Background: a light indoor robot drives and turns on the spot on hard classroom floors. Its tyres must grip, and children must not be able to pull them off.

- Goes on a finished ABS hub, 25 wide.
- Hub profile, as radius at distance from the middle plane: 43.0 at 12.5 (both faces), 43.19 at 1.5, 43.69 at 0.9, 43.79 at 0.
- Axle height 48 above the floor.
- Load per wheel about 4 N in use, 45 N when someone leans on one side of the robot.
- Drive torque up to 0.4 N m.
- 400 tyres a year.

A stretched-on band could be picked off, so the tyre is injection-moulded straight onto the hub in TPU, which grips the floor and bonds to ABS. Its inner surface is simply the hub's profile, and the hub's central bead keys it sideways.

The tool parts on the middle plane and closes on the rim's two faces, so the tyre is exactly as wide as the hub, 25. The parting leaves a seam round the tread, drawn as a ridge 0.6 wide and 0.15 high, which brings the outside to 96.

From the seam the tread falls by 0.2 toward each side. This slight crown keeps contact near the middle and lets both tool halves draw off. The outer edges are rounded by 0.6. The wall is about 4.1 over the bead and 4.65 at the faces; the tread is plain, for smooth floors.

CAD program (CadQuery, mm):

```python
"""Tyre. Origin: its centre, on the mould's parting, which leaves the seam round the tread."""

import math
import cadquery as cq

WHEEL_D = 96
WHEEL_W = 25
RIM_D = 86
DRAFT = math.tan(math.radians(1))
BEAD_W, BEAD_H = 3, 0.6  # keys the tyre on the rim
CROWN, SEAM_W, SEAM_H, TYRE_EDGE = 0.2, 0.6, 0.15, 0.6


def rim_line():
    """Where rim and tyre meet, as (radius, distance from the middle plane), from the bead to one face."""
    rim, half = RIM_D / 2, WHEEL_W / 2
    foot = rim + (half - BEAD_W / 2) * DRAFT
    return [(foot + BEAD_H, 0), (foot + BEAD_H - 0.1, BEAD_W / 2 - BEAD_H), (foot, BEAD_W / 2), (rim, half)]


rim, tread, half = RIM_D / 2, WHEEL_D / 2 - SEAM_H, WHEEL_W / 2
side = [*rim_line(), (tread - CROWN, half), (tread, SEAM_W / 2)]
tyre = (
    cq.Workplane("XZ")
    .polyline([*[(r, -z) for r, z in side], (WHEEL_D / 2, 0), *side[:0:-1]])
    .close()
    .revolve(360, (0, 0, 0), (0, 1, 0))
    .edges("<Z or >Z")
    .filter(lambda e: e.radius() > rim + 1)
    .fillet(TYRE_EDGE)
)

result = tyre
```
